Design the lowest-sounding member of a set of chime tubes: it must ring at E6, 1,319 Hz, when a wooden disc knocks it. Measure from its top end. A 1.2 mm braided cord crosses the whole set at one level, 47 mm down, and rises outside each tube to fixed points 22 mm either side of its axis and 29 mm above the datum. The disc strikes 129 mm down. At rest its rim is 20.5 mm from the tube's axis, and it should travel about 10 mm before it hits. Neighbouring tubes leave 30 mm free on either side of the axis. The tube may weigh up to 140 g, hangs in rain and sun, and should look gold-coloured. One goes into each chime, 20,000 a year.

Pitch sets the length once the section is chosen. Drawn brass C260 tube of 20 × 1 mm rings at about 83,000,000 / L², so 250.5 mm gives 1,323 Hz, close enough to settle on samples. It weighs 127 g and leaves the disc 10.5 mm of travel. A 25 × 1 mm tube for the same note would weigh about 180 g.

The tube is sawn from stock, faced to pitch, brushed and lacquered. Both ends stay open, so rain runs out, and their edges carry 0.3 mm chamfers.

Two opposite 4 mm holes, 47 mm down, take the cord with ease. Their outer mouths are countersunk to 5 mm, and the inner burr is shaved off, because the cord bears on these edges at every swing.

The tube's upper still point lies 56 mm down (22.4% of its length). The set's cord level is 9 mm higher, which shortens the ring somewhat.

The model, in CadQuery:

```python
"""Tube E6."""

import cadquery as cq

TUBE_D = 20
TUBE_CHAMFER = 0.3
TUBE_WALL = 1
TUBE_HOLE_D, TUBE_HOLE_MOUTH, TUBE_HOLE_DOWN = 4, 5, 47
TUBE_LENGTHS = {"E6": 250.5, "Gb6": 236, "Ab6": 222, "B6": 203}


def make_tube(note):
    tube = (
        cq.Workplane("XY")
        .circle(TUBE_D / 2)
        .circle(TUBE_D / 2 - TUBE_WALL)
        .extrude(-TUBE_LENGTHS[note])
        .edges("%CIRCLE")
        .chamfer(TUBE_CHAMFER)
    )
    for plane, side in (("ZX", 1), ("XZ", -1)):
        tube = tube.copyWorkplane(
            cq.Workplane(plane, origin=(0, side * TUBE_D / 2, -TUBE_HOLE_DOWN))
        ).cskHole(TUBE_HOLE_D, TUBE_HOLE_MOUTH, 90, depth=TUBE_D / 2)
    return tube


result = make_tube("E6")
```
